- Takes the push and pull of a wearer's thigh round to the exoskeleton's leg, from the outer side and the back.
- Datum: the cuff's centre at its narrowest; x back, y inward, z along the thigh.
- Inside it lies a plastic shell: flat at y = −64, flat at x = 60, with a 48 mm corner radius. One M4 fixing is at the back, y = −5.
- Outside it, a flat carrier holds it by two M6 screws at x = −15, z = ±12. They run in the carrier's slots, which let the bow slide 50 mm back.
- Two straps are fixed at x = −48, z = ±48, with M4 screws. These and the shell's screw go into T-nuts, whose 5.4 mm barrels reach into the bow from inside.
- An inner wing, 44 mm high, slides 80 mm inward behind the back. Two M5 screws at y = 17 and 35 clamp it. Its own bend starts at y = 42 when closed.
- Load: 663 N fore or aft, up to 107 mm from the outer side.
- 120 a year, for left and right legs.

With the cuff wide open, the load bends the bow by 663 N × 107 mm = 71 N·m. A strip 50 mm high and 6 mm thick has 300 mm³, so it sees about 235 MPa. At the two M6 holes it has already spread to 64 mm; less the holes, that leaves 312 mm³ and about 227 MPa. That calls for 7075-T6, with 503 MPa yield.

The alloy cracks in tight bends. Here the inside radius is the shell's 48 mm, eight times the thickness, so the blank can be cut flat and rolled. Its holes follow in a jig.

At the front the strip spreads into a crossbar 112 mm high, which reaches both straps. The spread is gradual, over 50 mm, to lead their pull into the strip. The back ends at y = 42, where the closed wing begins to bend.

The M6 and M5 holes are threaded in the strip itself. Strap and shell holes are countersunk outside, so the carrier and wing slide over flush heads. The shape is symmetrical up and down, so one part fits both legs.

CAD program (CadQuery, mm):

```python
"""Thigh bow. Bears the cuff's load round to the carrier: 663 N and 235 MPa with the cuff wide open."""

import cadquery as cq

T_NUT_HOLE = 5.6
SHELL_T = 2
CUFF_PITCH = 24
TEE_W = 16
THIGH_STRAPS = 48
THIGH_STRAP_X = -48
THIGH_CUFF_BACK = 60
THIGH_CUFF_R = 48
THIGH_CUFF_SCREW = -15
BOW_T = 6
BOW_H = 50
WING_R = 20
WING_SCREWS = (17, 35)
SHELL_SCREW = -5
SUNK_HEAD = 2.24  # ISO 10642, times the thread

THIGH_CUFF_HALF = 124 / 2 + SHELL_T
WING_Y = THIGH_CUFF_HALF - SHELL_T
BOW_END = WING_Y - WING_R

front = THIGH_STRAP_X - TEE_W / 2
back = THIGH_CUFF_BACK + BOW_T
side = -THIGH_CUFF_HALF - BOW_T
bend_x = THIGH_CUFF_BACK - THIGH_CUFF_R
bend_y = THIGH_CUFF_R - THIGH_CUFF_HALF

outer_side = cq.Workplane("XZ", origin=(0, side, 0))
outer_back = cq.Workplane("YZ", origin=(back, 0, 0))

# Along the thigh's outer side (-Y) and round its back; the origin is on the thigh's line.
bow = (
    cq.Workplane("XY")
    .moveTo(front, side)
    .lineTo(bend_x, side)
    .tangentArcPoint((back, bend_y), relative=False)
    .lineTo(back, BOW_END)
    .lineTo(THIGH_CUFF_BACK, BOW_END)
    .lineTo(THIGH_CUFF_BACK, bend_y)
    .tangentArcPoint((bend_x, -THIGH_CUFF_HALF), relative=False)
    .lineTo(front, -THIGH_CUFF_HALF)
    .close()
    .extrude(BOW_H / 2, both=True)
    .faces(">Y")
    .edges("|X")
    .fillet(6)
)

# A crossbar with holes for two straps; flare is the length and rise of its roots.
flare = (50, 14)
tip = THIGH_STRAPS + TEE_W / 2
bar = front + TEE_W
corners = [(front, tip), (bar, tip), (bar, BOW_H / 2 + flare[1]), (bar + flare[0], BOW_H / 2)]
tee = (
    outer_side
    .polyline(corners + [(x, -z) for x, z in reversed(corners)])
    .close()
    .extrude(-BOW_T)
    .edges("|Y")
    .edges("not >X")
    .fillet(6)
)

result = (
    bow.union(tee)
    .copyWorkplane(outer_side)
    .pushPoints([(THIGH_STRAP_X, -THIGH_STRAPS), (THIGH_STRAP_X, THIGH_STRAPS)])
    .cskHole(T_NUT_HOLE, SUNK_HEAD * 4, 90, depth=BOW_T)
    .copyWorkplane(outer_side)
    .pushPoints([(THIGH_CUFF_SCREW, -CUFF_PITCH / 2), (THIGH_CUFF_SCREW, CUFF_PITCH / 2)])
    .hole(6, depth=BOW_T)
    .copyWorkplane(outer_back)
    .pushPoints([(y, 0) for y in WING_SCREWS])
    .hole(5, depth=BOW_T)
    .copyWorkplane(outer_back)
    .pushPoints([(SHELL_SCREW, 0)])
    .cskHole(T_NUT_HOLE, SUNK_HEAD * 4, 90, depth=BOW_T)
)
```
